- Insulates a contact arm of a 12 kV circuit breaker, including its joint with the pole, and shrouds the back of the sprung fingers at its end.
- Datum: the pole terminal's face, measured outward along the arm.
- The arm is a copper tube 50 mm round and 158 mm long. It carries 1250 A and gets warm.
- The pole's epoxy boss is 78 mm round, ends 1 mm behind the datum and is straight for 20 mm.
- The fingers stand from 142 to 194 mm. Spread on the cubicle's stud, they and their springs measure 83 mm across and must stay free to move. The stud enters up to 25 mm from the front.
- The fingers are already on the arm when this part is fitted, so it has to go on from the terminal's end.
- Damp dust settles on everything; the room reaches 40 °C.
- Six arms per breaker make 9000 a year.

One elastic piece can cover tube, joint and the fingers' rear without a seam, so the sleeve is moulded in silicone, which stands the arm's heat and damp surroundings.

It holds by its own stretch. The bore is 48.75 mm for the 50 mm tube, and the hub 76.05 mm for the 78 mm boss, both 2.5% under size. No glue or clamp is needed, and the sleeve slides on from the terminal's end.

- **Hub:** laps the boss by 19 mm, within its straight part, so the bolted joint is covered. The wall is 4.5 mm.
- **Tube:** the wall is 5.1 mm as moulded.
- **Collar:** 96 mm across, from 127 to 169 mm. Inside it measures at least 90 mm, which leaves 3.5 mm round the spread fingers. The front 25 mm of the fingers stay open for the stud. The collar's wall thins from 3 to 2.5 mm toward the mouth, so that the core draws.

Shallow grooves run round hub and tube.

CAD program (CadQuery, mm):

```python
"""Arm sleeve. Its hub laps the pole's boss, its collar shrouds the tulip."""

import cadquery as cq

BOSS_R = 39
ARM_R = 25
SLEEVE_R, COLLAR_R, HUB_R = 29.5, 48, 42.5
COLLAR_FROM, COLLAR_TO = 127, 169  # along the arm


def section(points):
    """Half the section of a round piece about z: corners (radius, z, rounding)."""
    corners = [(r, z) for r, z, _ in points]
    sketch = cq.Sketch().polygon(corners + corners[:1])
    for r, z, rounding in points:
        corner = cq.selectors.NearestToPointSelector((r, z, 0))
        sketch = sketch.reset().vertices(corner).fillet(rounding)
    return sketch.reset()


bore, lap = 0.975 * ARM_R, 0.975 * BOSS_R  # stretched on
profile = section([
    (lap, -20, 1), (HUB_R, -20, 1), (HUB_R, 6, 4), (SLEEVE_R, 6, 2),
    (SLEEVE_R, COLLAR_FROM, 2), (COLLAR_R, COLLAR_FROM, 5), (COLLAR_R, COLLAR_TO, 1),
    (COLLAR_R - 2.5, COLLAR_TO, 1), (COLLAR_R - 3, COLLAR_FROM + 4, 2),
    (bore, COLLAR_FROM + 4, 2), (bore, 1, 1), (lap, 1, 1),
])
part = cq.Workplane("XZ").placeSketch(profile).revolve(360, (0, 0, 0), (0, 1, 0))

grooves = [(HUB_R, -11 + 4 * k) for k in range(3)] + [(SLEEVE_R, z + 4 * k) for z in (11, COLLAR_FROM - 17) for k in range(4)]
for r, z in grooves:
    groove = (
        cq.Workplane("XZ")
        .polyline([(r, z - 0.8), (r - 0.6, z), (r, z + 0.8)])
        .close()
        .revolve(360, (0, 0, 0), (0, 1, 0))
    )
    part = part.cut(groove)

result = part
```
